Four motor bridges on an upright 90 × 78 mm circuit board must pass their heat, about 10 W in all at full thrust, to a heat sink above, which this part also carries. From the board's centre, x across and y up: soft thermal pads cover the bridges' backs around (±30, ±27.5), where rows of three soldered pins at 7 mm pitch stick out; 34 × 9 mm battery plugs pass through at (±25.4, 3.3); fixings to the bulkhead are at (±12, 26) and (±12, -28). The board's back is 10 mm ahead of the bulkhead, which leans 0.6° aft, and a level ledge on the sink has its underside at y 58, with M2.5 screws at x ±38, 12.4 mm ahead of the bulkhead. The bay is dry; 20,000 a year.

Heat flow decides the material: nearly pure aluminium 1050 conducts about 230 W/m K and bends easily. A 1.5 mm sheet is blanked in one die, and both flanges are bent in one stroke.

The flanges are 19.5 mm wide. If each carries 5 W over the last 20 mm or so, the drop is 5 × 0.02 / (230 × 29 × 10⁻⁶) = 15 K. The lower bridges run hotter, as their heat must also pass the battery plugs' windows. The flanges are bent to 90.6°, so that they lie flat under the sink although the plate leans with the bulkhead.

Windows of 35 × 11 mm clear the battery plugs. Four slots of 19 × 5 mm keep the metal off the soldered pins, which carry motor voltage. Holes of 5.4 mm take pressed-in standoffs, and 3.8 mm holes in the flanges take clinch nuts. These are drilled after bending, which keeps them in place.

CAD program (build123d, mm):

```python
"""Heat spreader."""

import math
from build123d import *

SIDES = (-1, 1)
WALL = 2
BELLY_Z = 37
BULKHEAD_X = -21
BULKHEAD_LEAN = 0.6
OUTLET_X = -54
MAIN_BOARD_Z = 149
DRIVE_BOARD, DRIVE_Z, DRIVE_POSTS, STANDOFF = (90, 78), 83, [(s * 12, z) for s in SIDES for z in (-28, 26)], 10
SINK_BASE = 8
LEDGE_SCREW = (21.7, 38)
SPACER, CLINCH, SPREADER_HALF, SPREADER_NECK = 2, 5.4, 46.5, 27  # the drive board's heat spreader
PACK_Y = 25.4
PACK_Z = 86.3
SOCKET = (34, 9)
PLATE = 1.5


def slope(degrees):
    return math.tan(math.radians(degrees))


def polar(r, degrees):
    return r * math.cos(math.radians(degrees)), r * math.sin(math.radians(degrees))


def oblong(w, h, r=0, at=(0, 0)):
    return [(at[0] + a * w / 2, at[1] + b * h / 2, r) for a, b in ((-1, -1), (1, -1), (1, 1), (-1, 1))]


def outline(corners, inset=0, z=0):
    """A closed wire through corners (x, y, radius), moved inward by inset."""
    spots = [Vector(c[0], c[1], z) for c in corners]
    turn = math.copysign(1, sum(a.cross(b).Z for a, b in zip(spots, spots[1:] + spots[:1])))
    bends = []
    for k, corner in enumerate(corners):
        before, after = (spots[k] - spots[k - 1]).normalized(), (spots[(k + 1) % len(spots)] - spots[k]).normalized()
        tip = spots[k] + Vector(0, 0, turn).cross(before + after) * (inset / (1 + before.dot(after)))
        if len(corner) < 3 or not corner[2]:
            bends.append([tip])
            continue
        r = max(corner[2] - inset * math.copysign(1, turn * before.cross(after).Z), 0.3)
        half = math.acos(before.dot(after)) / 2
        bends.append([tip - before * r * math.tan(half), tip + (after - before).normalized() * (r / math.cos(half) - r), tip + after * r * math.tan(half)])
    edges = []
    for bend, following in zip(bends, bends[1:] + bends[:1]):
        edges += [Edge.make_three_point_arc(*bend)] if len(bend) == 3 else []
        edges.append(Edge.make_line(bend[-1], following[0]))
    return Wire(edges)


def peg(at, along, d, length, draft=0):
    plane = Plane(at, z_dir=along)
    return Solid.make_cone(d / 2, d / 2 - length * slope(draft), length, plane) if draft else Solid.make_cylinder(d / 2, length, plane)


def cut(*solids):
    add(list(solids), mode=Mode.SUBTRACT)


UP, DOWN, AFT, AHEAD = (0, 0, 1), (0, 0, -1), (1, 0, 0), (-1, 0, 0)


def spot(place, *point):
    return (place * Pos(*point)).position


def way(place, direction):
    return spot(place, *direction) - place.position


def facing(at, out, x=None):
    return Plane(at, x_dir=x, z_dir=out).location


BULKHEAD = Pos(BULKHEAD_X, 0, BELLY_Z + WALL) * Rot(0, BULKHEAD_LEAN, 0) * facing((0, 0, DRIVE_Z - BELLY_Z - WALL), AHEAD, (0, -1, 0))
LEDGE_Z = MAIN_BOARD_Z - SINK_BASE
SPREADER = BULKHEAD * Pos(0, 0, STANDOFF - SPACER - PLATE)
SPREADER_BEND = 90 + BULKHEAD_LEAN
FLANGE_EDGE = 3.8
NUT_HOLE = 3.8
FLANGE_SCREWS = [spot(SPREADER.inverse(), OUTLET_X + LEDGE_SCREW[0], s * LEDGE_SCREW[1], LEDGE_Z) for s in SIDES]
FLANGE = (FLANGE_SCREWS[0].Z - 2 * PLATE - polar(2 * PLATE, BULKHEAD_LEAN)[1]) / polar(1, BULKHEAD_LEAN)[0] + FLANGE_EDGE
SPREADER_TOP = FLANGE_SCREWS[0].Y - polar(2 * PLATE, BULKHEAD_LEAN)[0] + polar(FLANGE - FLANGE_EDGE, BULKHEAD_LEAN)[1]


def spreader_outline(top):
    half = [(SPREADER_HALF, -DRIVE_BOARD[1] / 2, 3), (SPREADER_HALF, top, 0), (SPREADER_NECK, top, 0), (SPREADER_NECK, 40, 2), (18.5, 40, 1.5), (18.5, 32, 1.5)]
    return half + [(-x, y, r) for x, y, r in half[::-1]]


def spreader_windows():
    """For the battery plugs, and over the soldered ends of the motor sockets."""
    return ([oblong(SOCKET[0] + 1, SOCKET[1] + 2, 1.5, (s * PACK_Y, PACK_Z - DRIVE_Z)) for s in SIDES]
            + [oblong(2 * PHASE_PITCH + 5, 5, 2, (a * MOTOR_PADS[0], b * MOTOR_PADS[1])) for a in SIDES for b in SIDES])


MOTOR_PADS = (30, 27.5)
PHASE_PITCH = 7

knee = Axis((0, SPREADER_TOP, 2 * PLATE), AFT)
with BuildPart() as spreader:
    with BuildSketch():
        add(Face(outline(spreader_outline(SPREADER_TOP))))
        add([Face(outline(window)) for window in spreader_windows()], mode=Mode.SUBTRACT)
        with Locations(*DRIVE_POSTS):
            Circle(CLINCH / 2, mode=Mode.SUBTRACT)
    extrude(amount=PLATE)
    for end in spreader.faces().group_by(Axis.Y)[-1]:
        revolve(end, knee, SPREADER_BEND)
        extrude(end.rotate(knee, SPREADER_BEND), FLANGE)
    cut(*[peg(at + way(SPREADER.inverse(), UP), way(SPREADER.inverse(), DOWN), NUT_HOLE, 4) for at in FLANGE_SCREWS])

result = spreader.part
```
